A valve stem, 16 mm in diameter, makes quarter turns in a 20 mm packing box and has to stay tight at 63 bar for years without being retightened. We need 10,000 a year of the upper of its two soft seal rings. Heights are from the box floor. The lower ring has a conical top that rises inward from 1.0 mm at the box wall, at 35 degrees to the stem's axis, and ends in a blunt lip 0.3 mm from the stem. A flat metal gland, 19.9 mm outside and 16.2 mm inside, presses from above with 1,500 N from springs and stands at 4.5 mm when new. The lower ring seals on the stem; this one must seal on the box wall. It sees water, oil and gas at -10 to 70 °C.

The ring has to turn the gland's push into pressure on the box wall, and keep doing so as it wears. I give it a hollow conical underside at the same 35 degrees, so the lower ring drives its outer lip outward.

PTFE suits the fluids and the turning stem. It is turned from sintered tube, and the section is five straight lines. The top is flat at 4.5 mm for the gland. The lip ends in a 0.3 mm flat, since a feather edge would tear in turning. That flat is 1.43 mm above the floor, 0.43 mm over the lower ring's edge, so the lip has room to move down as the rings creep.

Both diameters overlap their neighbours by 0.02 mm a side, for contact before the springs act. The load gives 1,500 / (π/4 x (20² - 16²)) = 13 MPa, about twice the line pressure.

The part in CadQuery (millimetres):

```python
"""Packing ring."""

import math
import cadquery as cq

PTFE_SQUEEZE = 0.04
STEM_D = 16
PACKING_D = 20
PACKING_H = 4.5
WEDGE_FOOT, WEDGE_ANGLE, WEDGE_TIP = 1, 35, 0.3  # of the cone in the packing ring
PACKING_R = ((STEM_D - PTFE_SQUEEZE) / 2, (PACKING_D + PTFE_SQUEEZE) / 2)


def tan(degrees):
    return math.tan(math.radians(degrees))


def on_wedge(r):
    """The point (radius, z) of the conical face between both packings."""
    return r, WEDGE_FOOT + (PACKING_R[1] - r) / tan(WEDGE_ANGLE)


def cup_section():
    """The upper packing (radius, z); the cone below wedges its lip onto the box."""
    lip = on_wedge(PACKING_R[1] - WEDGE_TIP)
    return [(PACKING_R[1], lip[1]), lip, on_wedge(PACKING_R[0]), (PACKING_R[0], PACKING_H), (PACKING_R[1], PACKING_H)]


points = cup_section()

result = cq.Workplane("XZ").polyline(points).close().revolve(360, (0, 0), (0, 1))
```
